- Keeps a toy animal's limb on its crank pin. A child of eight pushes it on and pulls it off, many times, without tools.
- Datum: the pin's axis, z = 0 at the pin's shoulder.
- Pin: 4 mm up to the shoulder, then a round tip of 3 mm, 2.5 mm long.
- The limb's hub turns on the 4 mm part and ends at z = -0.2. Its eye is 4.25 mm, opened to 4.85 mm at the mouth. Some limbs have a slot instead, 4.25 mm wide and 5.85 mm long.
- On one animal an arm's edge comes within 3.4 mm of the axis from z = 0.8 to 2.8.
- The limb may push outward with the animal's whole weight, 0.5 N.
- 600,000 a year.

Hands set this piece: it must hold 0.5 N, yet come off between two fingers. It is injection moulded in clear ABS, which springs enough for a repeated push fit.

The socket is a hexagon with rounded corners, 2.5 mm deep. Two flats are 0.08 mm tight on the 3 mm tip, and the others only guide. The wall goes slightly oval between them, so the grip varies less with size than in a round hole. I estimate 12 N to pull it off, to be tested. The tip meets the socket's floor, so the limb's end play doesn't depend on how hard a child pushes.

The body is 5.5 mm across, which covers the 4.85 mm mouth of the eye and bears on both sides of a slot. A rim of 6.2 mm at the outer end gives the nails something to pull on and still passes the arm by 0.3 mm. The mould parts under this rim.

The part in CadQuery (millimetres):

```python
"""Crank cap. It is pushed on until the pin meets its floor, which sets the limb's end play, and is pulled off by its rim."""

import math
import cadquery as cq

DRAFT = 1
LEAD_IN = 0.3
PEG_D = 3  # the pin's tip
GRIP, GRIP_PLAY, GRIP_LAND, GRIP_R = 0.08, 0.05, 2, 1
CAP_DEPTH = 2.5  # the length of the pin's tip, so that the limb keeps its end play
CAP_D, CAP_H, CAP_RIM_D, CAP_RIM_H = 5.5, 3.9, 6.2, 1.2


def stud(d, length, taper=0):
    """A round peg or boss on +Z."""
    tip = d / 2 - length * math.tan(math.radians(taper))
    return (
        cq.Workplane("XZ")
        .polyline([(0, 0), (d / 2, 0), (tip, length), (0, length)])
        .close()
        .revolve(360, (0, 0), (0, 1))
    )


def grip_section(d, flare=0):
    """The hole for a round peg of this size: a hexagon with round corners, one on +X. The two flats that lie along X grip the peg, and the others guide it."""
    corner = (d + GRIP_PLAY + flare) / 2 / math.cos(math.radians(30))
    y = (d - GRIP + flare) / 2
    x = corner - y * math.tan(math.radians(30))
    points = [(corner, 0), (x, y), (-x, y), (-corner, 0), (-x, -y), (x, -y), (corner, 0)]
    return cq.Sketch().polygon(points).vertices().fillet(GRIP_R + flare / 2)


def grip_socket(depth):
    """The room of a push fit for a peg, on +Z: a lead-in, a taper, and the lands at its far end."""
    sections = [
        grip_section(PEG_D, flare).moved(cq.Location(cq.Vector(0, 0, z)))
        for z, flare in ((0, 2 * LEAD_IN), (LEAD_IN, GRIP), (depth - GRIP_LAND, 0), (depth, 0))
    ]
    return cq.Workplane("XY").placeSketch(*sections).loft(ruled=True)


rim = (
    stud(CAP_RIM_D, CAP_RIM_H, DRAFT)
    .translate((0, 0, CAP_H - CAP_RIM_H))
    .faces(">Z")
    .edges()
    .fillet(0.5)
)
cap = rim.union(stud(CAP_D, CAP_H - CAP_RIM_H, -DRAFT)).cut(grip_socket(CAP_DEPTH))

result = cap
```
